At the back of a servo motor sits an encoder that needs protecting from coolant and knocks. Design its cover; we build 5,000 motors a year.

Take the rear plate's cover face and the shaft axis as datum. The plate offers a spigot 67.96 across and 5 long with an O-ring, and M3 threads 7 deep at 74 (across) x 43 (up). The encoder and its loop of wire need a clear 64 mm diameter to 28.5 behind the face.

On top goes a 36 mm square lid with its gasket, seated 61 above the axis and centred 18 behind the face. Its M2.5 screws stand on a 29 mm square and reach 5.2 mm below the seat. The connector in the lid hangs down to 54 above the axis, and a seven-wire lead must reach it from the encoder.

The cover may extend 60 mm behind the face. It runs at about 100 °C.

The cover is a round can with a square tower, die-cast in A380. The can's room opens forward and the tower's upward, so the tower's room needs a slide in the die.

The can is 73 across and 36 long. Its inside starts at 67.4 and narrows by 2° a side, which still leaves over 65 mm where the wire runs. Only the first 5.5 mm are bored, to 68, for the spigot and its O-ring. The end wall is 2.5 mm.

Four ears, 3.5 thick, take the M3 screws outside the seal, so their holes need no sealing.

The tower matches the lid at 36 square. Its walls are 3 mm, with a column in each corner for a blind M2.5 thread 6.5 deep; a through hole would let coolant in. The tower's floor lies 37.5 above the axis, well below the connector, and a window of about 14 x 16 mm lets the lead up.

CAD program (FreeCAD, mm):

```python
"""Encoder cover. Z is the shaft axis, with +Z toward the motor and +Y up."""

import math
import FreeCAD as App
import Part
from FreeCAD import Vector

COVER_LEN = 36
STOCK = 0.6  # on faces that are machined
DRAFT_LONG = 1
DRAFT_CORE = 2
DRAFT_SHORT = 2.5
DRAFT_POCKET = 3.5
CAST_R, POCKET_R = 1.2, 2.5
LEAD_IN = 0.5
SPIGOT_H = 5
COVER_BORE = 68
TAPS = {2.5: (2.05, 0.45), 3: (2.5, 0.5), 4: (3.3, 0.7), 5: (4.2, 0.8), 6: (5, 1)}
CLEAR = {2.5: 2.9, 3: 3.4, 4: 4.5, 5: 5.5}
DRILL_POINT = 140
COVER_D, COVER_END_T, COVER_FLANGE_D, COVER_FLANGE_T = 73, 2.5, 80, 3.5
COVER_SCREWS = (74, 43)
EAR_R = 4.5
TOWER, TOWER_TOP = 36, 61
TOWER_FLOOR, TOWER_WALL, TOWER_COLUMN_R, WINDOW, WINDOW_AT = 37.5, 3, 5, (14, 16), -22
LID_SCREWS = 29
LID_THREAD = 6.5


def corners_of(length, width):
    return [(a * length / 2, b * width / 2) for a, b in ((1, 1), (-1, 1), (-1, -1), (1, -1))]


def lean(height, angle):
    return height * math.tan(math.radians(angle))


def closed_wire(runs):
    """A closed wire through points [p] and arcs [start, middle, end], with lines between them."""
    edges = []
    for last, run in zip([runs[-1]] + runs[:-1], runs):
        if last[-1].distanceToPoint(run[0]) > 1e-6:
            edges.append(Part.makeLine(last[-1], run[0]))
        if len(run) == 3:
            edges.append(Part.Arc(*run).toShape())
    return Part.Wire(edges)


def arc(x, y, radius, start, end):
    """Start, middle and end of an arc on z = 0, from its centre and its angles."""
    angles = [math.radians(a) for a in (start, (start + end) / 2, end)]
    return [Vector(x + radius * math.cos(a), y + radius * math.sin(a), 0) for a in angles]


def section(points):
    """A face on the XZ plane, through (x, z) or (x, z, corner radius)."""
    runs = []
    for i, p in enumerate(points):
        corner = Vector(p[0], 0, p[1])
        if len(p) == 2:
            runs.append([corner])
            continue
        radius = p[2]
        before, after = points[i - 1], points[(i + 1) % len(points)]
        u = (Vector(before[0], 0, before[1]) - corner).normalize()
        v = (Vector(after[0], 0, after[1]) - corner).normalize()
        half = u.getAngle(v) / 2
        reach = radius / math.tan(half)
        middle = corner + (u + v).normalize() * (radius / math.sin(half) - radius)
        runs.append([corner + u * reach, middle, corner + v * reach])
    return Part.Face(closed_wire(runs))


def turned(points):
    """A section through (radius, z) or (radius, z, corner radius), revolved about Z."""
    return section(points).revolve(Vector(0, 0, 0), Vector(0, 0, 1), 360)


def drafted(outline, height, angle, end_radius=0):
    """An outline on z = 0 drawn up or down, narrowing by the draft angle."""
    end = outline(-lean(abs(height), angle))
    end.translate(Vector(0, 0, height))
    prism = Part.makeLoft([outline(0), end], True, True)
    if end_radius:
        edges = [e for e in prism.Edges if all(abs(v.Z - height) < 1e-4 for v in e.Vertexes)]
        prism = prism.makeFillet(end_radius, edges)
    return prism


def drill_depth(size, thread):
    return thread + 2 * TAPS[size][1]


def drill_tip(diameter):
    return lean(diameter / 2, 90 - DRILL_POINT / 2)


def tapped_hole(size, thread):
    """A blind thread from z = 0 down, with its tap drill and the drill's point."""
    core, end = TAPS[size][0], drill_depth(size, thread)
    return turned([(0, 0), (size / 2, 0), (size / 2, -thread), (core / 2, -thread), (core / 2, -end), (0, -end - drill_tip(core))])


def cover_outline(grow=0):
    """The cover's flange with its four ears."""
    r, fillet = COVER_FLANGE_D / 2, 2
    ear_x, ear_y = COVER_SCREWS[0] / 2, COVER_SCREWS[1] / 2
    # Centre of the fillet between the round flange and an ear
    y = ear_y + EAR_R + fillet
    x = math.sqrt((r + fillet) ** 2 - y ** 2)
    turn = math.degrees(math.atan2(y, x))
    half = [
        (ear_x, ear_y, EAR_R + grow, 0, 90),
        (x, y, fillet - grow, 270, 180 + turn),
        (0, 0, r + grow, turn, 180 - turn),
        (-x, y, fillet - grow, -turn, -90),
        (-ear_x, ear_y, EAR_R + grow, 90, 180),
    ]
    other = [(-x, -y, radius, a + 180, b + 180) for x, y, radius, a, b in half]
    return closed_wire([arc(*a) for a in half + other])


def room_outline(size, screws, wall, column, grow=0):
    """The inside of a square connector box, less a column at each screw."""
    at = screws / 2
    # Centre of the fillet between a wall and a column
    x = size / 2 - wall - POCKET_R
    y = at - math.sqrt((column + POCKET_R) ** 2 - (at - x) ** 2)
    turn = math.degrees(math.atan2(at - y, at - x))
    corner = [
        (x, y, POCKET_R + grow, 0, turn),
        (at, at, column - grow, 180 + turn, 270 - turn),
        (y, x, POCKET_R + grow, 90 - turn, 90),
    ]
    arcs = []
    for _ in range(4):
        arcs += corner
        corner = [(-y, x, radius, a + 90, b + 90) for x, y, radius, a, b in corner]
    return closed_wire([arc(*a) for a in arcs])


def rounded_square(length, width, radius, grow=0):
    centres = corners_of(length - 2 * radius, width - 2 * radius)
    return closed_wire([arc(x, y, radius + grow, 90 * i, 90 * i + 90) for i, (x, y) in enumerate(centres)])


def cover_hollow():
    """The room of the encoder"""
    mouth, depth = COVER_BORE / 2 - 0.3, COVER_LEN - COVER_END_T
    return turned([(0, STOCK), (mouth, STOCK), (mouth - lean(depth, DRAFT_CORE), -depth, 2), (0, -depth)])


def tower_top(height=TOWER_TOP, x=0, y=0):
    """A place on the tower, with its x along Z, its y along X and its z up."""
    turn = App.Rotation(Vector(0, 0, 1), Vector(1, 0, 0), Vector(0, 1, 0), "ZXY")
    return App.Placement(Vector(y, height, x - COVER_LEN / 2), turn).toMatrix()


def tower_room(grow=0):
    return room_outline(TOWER, LID_SCREWS, TOWER_WALL, TOWER_COLUMN_R, grow)


def tower_window(grow=0):
    return rounded_square(WINDOW[1], WINDOW[0], 3, grow)


def cover_casting():
    """The encoder cover as it leaves the die; z = 0 is its face on the rear plate."""
    r, taper, top, back = COVER_D / 2, lean(COVER_LEN, DRAFT_LONG), TOWER_TOP + STOCK, 0.2 - COVER_LEN
    tower = section([
        ((TOWER + taper) / 2, STOCK),
        (-(TOWER + taper) / 2, STOCK),
        (-(TOWER - taper) / 2, back, 0.8),
        ((TOWER - taper) / 2, back, 0.8),
    ]).extrude(Vector(0, top, 0))
    body = turned([(0, 0), (r + 2, 0), (r + 2, -COVER_FLANGE_T), (r, -COVER_FLANGE_T, CAST_R), (r - taper, -COVER_LEN, CAST_R), (0, -COVER_LEN)])
    flange = drafted(cover_outline, -COVER_FLANGE_T - STOCK, DRAFT_SHORT)
    flange.translate(Vector(0, 0, STOCK))
    casting = tower.fuse(body).removeSplitter().fuse(flange).removeSplitter()
    casting = casting.cut(cover_hollow())
    # Room under the lid, and the window for the lead
    room = drafted(tower_room, TOWER_FLOOR - top, DRAFT_CORE, CAST_R)
    casting = casting.cut(room.transformed(tower_top(top)))
    window = drafted(tower_window, -10, DRAFT_POCKET)
    return casting.cut(window.transformed(tower_top(TOWER_FLOOR + 2, WINDOW_AT + COVER_LEN / 2)))


def cover_seat():
    r = COVER_BORE / 2
    return [(r + LEAD_IN, 0), (r, -LEAD_IN), (r, -SPIGOT_H - LEAD_IN), (r - 1, -SPIGOT_H - LEAD_IN - 1)]


# Machined faces: the flange at z = 0 and the top of the tower
cover = cover_casting().common(Part.makeBox(100, 50 + TOWER_TOP, COVER_LEN + 5, Vector(-50, -50, -COVER_LEN - 5)))
cover = cover.cut(turned([(0, 0), *cover_seat(), (0, cover_seat()[-1][1])]))
for x, y in corners_of(*COVER_SCREWS):
    cover = cover.cut(Part.makeCylinder(CLEAR[3] / 2, COVER_LEN + 2, Vector(x, y, -COVER_LEN - 1)))
for x, y in corners_of(LID_SCREWS, LID_SCREWS):
    cover = cover.cut(tapped_hole(2.5, LID_THREAD).transformed(tower_top(TOWER_TOP, x, y)))

result = cover.removeSplitter()
Part.show(result)
```
